Where an aircraft's plastic nose ends, 276 mm behind its tip, a frame must hold the 2 mm shell in shape. Heights are from the ground and sideways positions from the centre plane. At this station the shell is about 680 wide at height 655, its lowest point is near 350, and support is needed up to 890. Two tongues of an equipment shelf, 76 wide and 2.28 thick, pass through at 150 each side, with their undersides at 560. A 0.4 kg radar altimeter is screwed to the front with M6 at 38 each side, height 490, and cables pass beside it. Air presses on the nose with about 0.5 kN at 50 m/s. The space is dry. The programme takes 60 a year.

The 0.5 kN of air load spreads round the whole rim, so the frame needs shape more than strength. A flat plate 3.04 mm thick in 6061-T6 gives that, cut by laser in one pass. At 60 a year a press tool for a flanged ring would have little to do. The rim follows the inside of the shell and leaves 0.1 mm for glue at the plate's front edge. The edge is cut square while the shell widens toward the rear, so at the rear edge the gap has grown to about 0.9 mm at the bottom and 1.9 mm high on the sides. The glue must be a paste that fills 2 mm.

Above height 595 a large window leaves a band 43 to about 50 mm wide at the sides and 35 mm at the top. Below it the plate stays whole, because everything that mounts here sits there: two 6.6 mm holes for the altimeter's screws and two 60 mm holes for cables, 160 mm from the centre.

The shelf's tongues pass through slots 76.2 mm wide and 4.96 mm high. The tongues rest on the lower edge, and the height left above them lets the ring slide on easily.

CAD program (OpenSCAD, mm):

```openscad
// Nose ring.

$fn = 96;

POD_T = 2.0;
WEB_T = 3.04;
RIB_T = 4.76;
BOND = 0.1;
// x, half width, bottom, middle, top, exponent
FUSELAGE_ROWS = [
    [0, 0, 615, 615, 615, 2.0], [100, 215, 425, 625, 845, 2.1], [400, 400, 320, 675, 1130, 2.3],
    [900, 540, 285, 780, 1432, 2.5], [1500, 610, 280, 900, 1658, 2.6], [2200, 625, 315, 1020, 1800, 2.7],
    [2950, 570, 432, 1110, 1778, 2.7], [3600, 455, 620, 1195, 1722, 2.6], [4200, 330, 838, 1265, 1670, 2.4],
    [4850, 220, 1058, 1320, 1612, 2.2], [5500, 135, 1245, 1360, 1532, 2.1], [5800, 75, 1325, 1375, 1455, 2.0],
    [5900, 0, 1380, 1380, 1380, 2.0]];
SCREEN_Z = 890;
CLEAR_6 = 6.6;
NOSE_RING_X = 276;
NOSE_SHELF_Z = 560;
TONGUE = [150, 76, 195];
ALTIMETER = [80, 100, 50];
ALTIMETER_Z = 490;
RIGHT = 1;
LEFT = -1;
FAR = 7000;
eps = 0.01;

// The curve that a batten takes through the given points.
LENGTH = FUSELAGE_ROWS[len(FUSELAGE_ROWS) - 1][0];
function u_at(x) = acos(1 - 2 * x / LENGTH);
us = [for (row = FUSELAGE_ROWS) u_at(row[0])];
h = [for (k = [0 : len(us) - 2]) us[k + 1] - us[k]];

function slope(k) = (FUSELAGE_ROWS[k + 1] - FUSELAGE_ROWS[k]) / h[k];
function pivot(k) = 2 * (h[k - 1] + h[k]) - h[k - 1] * lean(k - 1);
function lean(k) = k == 0 ? 0 : h[k] / pivot(k);
function load(k) = k == 0 ? 0 * FUSELAGE_ROWS[0]
    : (6 * (slope(k) - slope(k - 1)) - h[k - 1] * load(k - 1)) / pivot(k);
function bend(k) = k == 0 || k == len(h) ? 0 * FUSELAGE_ROWS[0]
    : load(k) - lean(k) * bend(k + 1);
bends = [for (k = [0 : len(h)]) bend(k)];

function row(u) =
    let (k = min(max(len([for (s = us) if (s <= u) s]) - 1, 0), len(h) - 1),
         b = (u - us[k]) / h[k],
         a = 1 - b)
    a * FUSELAGE_ROWS[k] + b * FUSELAGE_ROWS[k + 1]
    + ((pow(a, 3) - a) * bends[k] + (pow(b, 3) - b) * bends[k + 1]) * h[k] * h[k] / 6;

// A body along x with round ends. u runs from 0 to 180 along it, v round it from the top over +y.
function height(row, up) = up ? row[4] - row[3] : row[3] - row[2];

function point(u, v) =
    let (q = row(u), s = sin(v), c = cos(v),
         r = pow(pow(abs(s), q[5]) + pow(abs(c), q[5]), -1 / q[5]))
    [LENGTH * (1 - cos(u)) / 2, q[1] * r * s, q[3] + height(q, c > 0) * r * c];

function normal(u, v, step = 0.005) =
    let (n = cross(point(u + step, v) - point(u - step, v),
                   point(u, v + step) - point(u, v - step)))
    n / norm(n);

// How far a point lies outside the surface.
function outside(p) =
    let (u = u_at(p[0]), q = row(u),
         v = atan2(p[1] / q[1], (p[2] - q[3]) / height(q, p[2] > q[3])))
    (p - point(u, v)) * normal(u, v);

// The distance from start, along way, to where the surface offset by out is crossed.
function root(start, way, out, low, high, n = 30) =
    let (middle = (low + high) / 2)
    n == 0 ? middle
    : outside(start + middle * way) < out ? root(start, way, out, middle, high, n - 1)
    : root(start, way, out, low, middle, n - 1);

// The y of the +y side at x and z.
function side_y(x, z, out = 0) = root([x, 0, z], [0, 1, 0], out, 0, 2000);

// The arc from a through b toward c, without its last point.
function arc(a, b, c, steps = 4) =
    let (p = b - a, q = c - a, d = 2 * cross(p, q),
         to_centre = [q[1] * (p * p) - p[1] * (q * q), p[0] * (q * q) - q[0] * (p * p)] / d,
         turn = sign(d) * 2 * asin(norm(q) / 2 / norm(to_centre)))
    [for (k = [0 : steps - 1])
        let (t = turn * k / steps)
        a + to_centre - [to_centre[0] * cos(t) - to_centre[1] * sin(t),
                         to_centre[0] * sin(t) + to_centre[1] * cos(t)]];

// The right half of an outline, closed by its mirror image.
function both(points) =
    concat(points, [for (k = [len(points) - 1 : -1 : 0]) [-points[k][0], points[k][1]]]);

// The hole for a bonded tab, bar or beam of that size.
module mortise(a, b, width, height) {
    translate([a, b])
        square([width + 2 * BOND, height + 2 * BOND], center = true);
}

// The largest outline that a plate has in the hull, that far out from the hull's surface.
module section(x, thick, out) {
    middle = row(u_at(x))[3];
    points = [for (angle = [-90 : 3 : 267])
        let (way = [0, cos(angle), sin(angle)],
             r = min([for (z = [-thick / 2, thick / 2]) root([x + z, 0, middle], way, out, 1, 1300)]))
        [r * cos(angle), middle + r * sin(angle)]];
    n = len(points);
    polygon([for (k = [0 : 2 : n - 2])
        each arc(points[k], points[k + 1], points[(k + 2) % n])]);
}

// A window that leaves that much of a frame inside the skin.
module opening(x, heights, margin, radius = 25) {
    offset(r = radius)
        offset(delta = -radius)
            polygon(both([for (z = heights) [round(side_y(x, z, -margin)), z]]));
}

// Taller than the tabs, which lie on their lower walls.
module shelf_mortises(z, tabs, wide) {
    for (y = tabs)
        mortise(y, z + RIB_T / 2, wide, RIB_T);
}

module nose_ring() {
    linear_extrude(height = WEB_T, center = true)
        difference() {
            intersection() {
                section(NOSE_RING_X, WEB_T, -POD_T - BOND);
                translate([-FAR, 0])
                    square([2 * FAR, SCREEN_Z]);
            }
            opening(NOSE_RING_X, [NOSE_SHELF_Z + 35, 720, SCREEN_Z - 35], 40);
            shelf_mortises(NOSE_SHELF_Z, [-TONGUE[0], TONGUE[0]], TONGUE[1]);
            for (side = [RIGHT, LEFT]) {
                translate([side * (ALTIMETER[1] / 2 - 12), ALTIMETER_Z])
                    circle(d = CLEAR_6);
                translate([side * 160, ALTIMETER_Z])
                    circle(d = 60);
            }
        }
}

nose_ring();
```
